- Ties one shoulder of a drone's plastic nose shell to the metal wall inside it.
- The wall has an M4 thread 48 mm from the line where the shell's inner face meets it, measured square to that line.
- The shell's face runs forward from the wall and turns 99° from the direction that leads up to it.
- An M4 screw comes through the shell from outside, 15 mm ahead of the wall. Nobody can hold a nut behind it.
- Load: up to 20 N from wind and shaking, in any direction.
- The same piece should serve left and right.
- Wetted with fertiliser and washed after work, as the shell is open at the back; 600 a year.

Two faces at an angle, one screw in each: a bent strip does it. I cut it from 5052-H32, 2.28 mm, which takes the 2.5 mm bend radius, and anodise it.

The strip is 16 mm wide, enough for an M4 clinch nut with metal round it. The long leg is 50 mm, with a 4.5 mm hole 8 mm from its end for the wall's screw. The bend is 99°, so the short leg lies flat under the shell. That leg is 18 mm long and has its nut in the middle, on the inner side, which leaves the outer face smooth for the plastic.

The worst pull is forward, where the long leg bends like a cantilever. Across the screw's hole that gives 20 N x 48 mm / 10 mm³ = 96 MPa, well under the sheet's yield.

Everything is symmetrical about the strip's centre line, so one piece fits both shoulders. The foot's screw goes in before the shell, which then covers it. So it is only nipped at first: the shell is tried on, and the clearance in the foot's hole lets the tab settle to it. Then the shell comes off again and the screw is tightened.

The part in FreeCAD (millimetres):

```python
"""Shoulder tab. Reaches from the chassis' wall to the screw in a shoulder.

The origin is the middle of the foot's end, on the wall's face; y runs up to the shell, z forward. The line where the shell meets the wall lies at y = 55.6.
The drone's measures below, from its beams to its nose, only give the bend's angle."""

import math
import FreeCAD as App
import Part
from FreeCAD import Vector

X = Vector(1, 0, 0)
Z = Vector(0, 0, 1)
CLEAR = {3: 3.4, 4: 4.5, 5: 5.5, 6: 6.6, 8: 9}
CLINCH = {3: 4.2, 4: 5.4, 5: 6.4, 6: 8.7}  # holes for self-clinching stand-offs and nuts

LEAN = {-1: 9.3, 1: 8.7}  # the fold axes lean back, so the front arms rise and the rear arms fall

SHEET, SHEET_R = 2.28, 2.5
OUTER_R = SHEET + SHEET_R

NOSE_WALL = 2.5
NOSE_RIM = -400
NOSE_BACK = -252
NOSE_POINTS = dict(
    notch=(127, NOSE_RIM, 549), shoulder=(176, NOSE_RIM, 513),
    notch_back=(131, NOSE_BACK, 552))
TAB_EYE = 9  # a screw in each shoulder: from its tab's bend


def nose_point(name):
    """A corner of the nose's room: the outside's facets drawn in by one wall."""
    point, middle, reach = NOSE_POINTS[name], (0, NOSE_BACK, 486), (150, 240, 100)
    return Vector(*(m + (v - m) * (1 - NOSE_WALL / r) for v, m, r in zip(point, middle, reach)))


BULKHEAD = App.Rotation(X, 90 - LEAN[-1])  # the crossbeam's front face: y up, z forward


def shoulder_slope():
    """The angle from the chassis' wall to the inside of a shoulder, square to the edge where they meet."""
    a, b, c = (BULKHEAD.inverted().multVec(nose_point(name)) for name in ("notch", "notch_back", "shoulder"))
    along = a - b
    across = c - a
    edge = across - along * (across.z / along.z)
    up = Z.cross(edge).normalize()
    return math.degrees(math.atan2(along.z, along.dot(up)))


TAB_W, TAB_L, TAB_BEND = 16, 50, shoulder_slope()


def bent(angle):
    """The place of the sheet's underside after a part of the bend."""
    return App.Placement(Vector(0, TAB_L, OUTER_R), App.Rotation(X, angle)) * App.Placement(Vector(0, 0, -OUTER_R), App.Rotation())


middle, tab = bent(TAB_BEND / 2), bent(TAB_BEND)

# the sheet's side outline, from the foot's end round the bend and back
foot_end = Vector(0, 0, 0)
foot_bend = Vector(0, TAB_L, 0)
tab_bend = tab.multVec(Vector(0, 0, 0))
tab_end = tab.multVec(Vector(0, 2 * TAB_EYE, 0))
tab_end_top = tab.multVec(Vector(0, 2 * TAB_EYE, SHEET))
tab_bend_top = tab.multVec(Vector(0, 0, SHEET))
foot_bend_top = Vector(0, TAB_L, SHEET)
foot_end_top = Vector(0, 0, SHEET)

outline = Part.Wire([
    Part.LineSegment(foot_end, foot_bend).toShape(),
    Part.Arc(foot_bend, middle.multVec(Vector(0, 0, 0)), tab_bend).toShape(),
    Part.LineSegment(tab_bend, tab_end).toShape(),
    Part.LineSegment(tab_end, tab_end_top).toShape(),
    Part.LineSegment(tab_end_top, tab_bend_top).toShape(),
    Part.Arc(tab_bend_top, middle.multVec(Vector(0, 0, SHEET)), foot_bend_top).toShape(),
    Part.LineSegment(foot_bend_top, foot_end_top).toShape(),
    Part.LineSegment(foot_end_top, foot_end).toShape(),
])
outline.translate(Vector(-TAB_W / 2, 0, 0))
sheet = Part.Face(outline).extrude(Vector(TAB_W, 0, 0))

# the foot's screw hole and the tab's clinch hole
screw = Part.makeCylinder(CLEAR[4] / 2, SHEET + 2, Vector(0, TAB_W / 2, -1))
nut = Part.makeCylinder(CLINCH[4] / 2, SHEET + 2, tab.multVec(Vector(0, TAB_EYE, -1)), tab.Rotation.multVec(Z))

result = sheet.cut(screw).cut(nut)
Part.show(result)
```
